Please design the rotor of a small oil pump at the end of a vacuum pump's shaft. It turns at 1,500 rpm in mineral oil at up to 90 °C and delivers at 1.9 bar.

Take the end plate's inner face as datum. The iron housing has a 26 mm bearing bore on the shaft axis. Its last 5 mm before the plate open into a 30 mm chamber, centred 1.9 mm off the axis. One blade, 3.9 thick, 4.9 wide along the shaft and 29.6 long, slides right through the rotor. The drive comes from a floating coupling, whose body ends 10.1 mm from the datum; its tongue is 7.85 wide and 3 high, at right angles to the blade. Delivery oil reaches the space behind the rotor and presses it on the plate. Yearly need: 4,000.

Oil at 1.9 bar on the exposed blade, at most about 3.9 x 4.9 mm, makes 3.6 N, or 0.06 N m even at the blade's tip. Strength is no issue; fit is.

The rotor is a plain C45 cylinder, turned, milled and then ground to 25.96 mm, which leaves 0.04 mm in the bearing. In the chamber it comes within 15 - 1.9 - 12.98 = 0.12 mm of the wall, which parts suction from delivery. It has no shoulder, so the oil behind it can push it flat against the end plate.

It is 9.97 mm long. A 4 mm slot right across one end takes the blade, and an 8 mm slot, 3 deep, crosses the other end for the coupling. Their floors are 2 mm apart. Both slots are open at the sides, so a cutter can run straight through.

CAD program (FreeCAD, mm):

```python
"""Oil pump rotor. z = 0 is its coupling end; the end plate's inner face, the brief's datum, lies at z = 10."""

import FreeCAD as App
import Part
from FreeCAD import Vector

END_PLAY = 0.03
PUMP_D = 30
PUMP_L = 5
BLADE_SLOT = 4
STUB_D = 26
RUNNING = 0.04
DRIVE_SLOT = 8
TONGUE_H = 3

STUB = STUB_D - RUNNING
OIL_ROTOR_L = 10

rotor = Part.makeCylinder(STUB / 2, OIL_ROTOR_L - END_PLAY)
drive_slot = Part.makeBox(DRIVE_SLOT, PUMP_D, TONGUE_H, Vector(-DRIVE_SLOT / 2, -PUMP_D / 2, 0))
blade_slot = Part.makeBox(PUMP_D, BLADE_SLOT, PUMP_L, Vector(-PUMP_D / 2, -BLADE_SLOT / 2, OIL_ROTOR_L - PUMP_L))

result = rotor.cut(drive_slot).cut(blade_slot).removeSplitter()
Part.show(result)
```
